- Steps up speed in a hand-crank toy generator. One piece must serve at three places in a row, each step 4:1, with centres 15.65 mm apart.
- The last one drives a motor pinion of 9 teeth, module 0.7, 25 degree flanks.
- The first is turned by a crank spindle, whose splined socket takes its small end.
- Spindles: 2 mm steel pins. At the second and third places the room between end faces is 7.2 mm.
- Posts stand 13.6 mm from the first one's axis.
- Worst load: 0.35 N m on the first, in a jerk. Speeds: 60, 240 and 960 rpm at one crank turn a second, either way.
- Kitchen oil, open to the air.
- 150,000 a year.

The motor pinion sets the teeth: 4:1 on nine means a 36-tooth wheel, and its small end repeats the nine teeth. The wheel is 26.2 mm over its tips and clears the posts by 0.5 mm.

The jerk loads the first wheel most: 0.35 N m at 12.5 mm is 28 N, perhaps all on one tooth. I make the face 2.2 mm wide with fully round roots and estimate 43 MPa. Acetal yields at about 65, runs on steel with little oil and moulds fine teeth well. The nine-tooth end is shifted outward by 0.3 module to thicken its roots, and the wheel is shifted inward by as much, so the centres hardly change.

The gear is 6.8 mm long, which leaves 0.2 mm at each end. The bore is 2.1 mm on the 2 mm pin. Both sets of teeth and the bore lie in one mould half, so they run true to each other.

CAD program (CadQuery, mm):

```python
"""Compound gear."""

from math import acos, cos, pi, radians, sin, tan
import cadquery as cq

MODULE, WHEEL_TEETH, PINION_TEETH, SHIFT, BACKLASH = 0.7, 36, 9, 0.3, 0.14
PRESSURE_ANGLE, PINION_ADDENDUM, ROOT_ROUND = 25, 0.9, 0.3  # stout teeth with fully round roots; the last two in modules
GEAR_T = 2.2
GEAR_L = 6.8
GEAR_BORE = 2.1


def polar(radius, angle):
    return radius * cos(angle), radius * sin(angle)


def teeth(module, count, shift=0.0, addendum=1.0, angle=PRESSURE_ANGLE):
    """An involute gear's outline with a tooth on +x and round roots."""
    pitch, alpha = module * count / 2, radians(angle)
    base, tip, root = pitch * cos(alpha), pitch + module * (addendum + shift), pitch - module * (1.25 - shift)
    start = max(base, root + ROOT_ROUND * module)

    def half(r):
        lean = acos(min(base / r, 1))
        thick = module * (pi / 2 + 2 * shift * tan(alpha)) - BACKLASH / 2
        return thick / (2 * pitch) + tan(alpha) - alpha - tan(lean) + lean

    middle, step, foot = (start + tip) / 2, 2 * pi / count, half(start)
    outline = cq.Workplane("XY").moveTo(*polar(start, -foot))
    for k in range(count):
        mid = k * step
        outline = (
            outline
            .threePointArc(polar(middle, mid - half(middle)), polar(tip, mid - half(tip)))
            .lineTo(*polar(tip, mid + half(tip)))
            .threePointArc(polar(middle, mid + half(middle)), polar(start, mid + foot))
            .threePointArc(polar(root, mid + step / 2), polar(start, mid + step - foot))
        )
    return outline.close()


wheel = teeth(MODULE, WHEEL_TEETH, -SHIFT).extrude(GEAR_T)
pinion = teeth(MODULE, PINION_TEETH, SHIFT, PINION_ADDENDUM).extrude(GEAR_L)
bore = cq.Workplane("XY").circle(GEAR_BORE / 2).extrude(GEAR_L)

result = wheel.union(pinion).cut(bore)
```
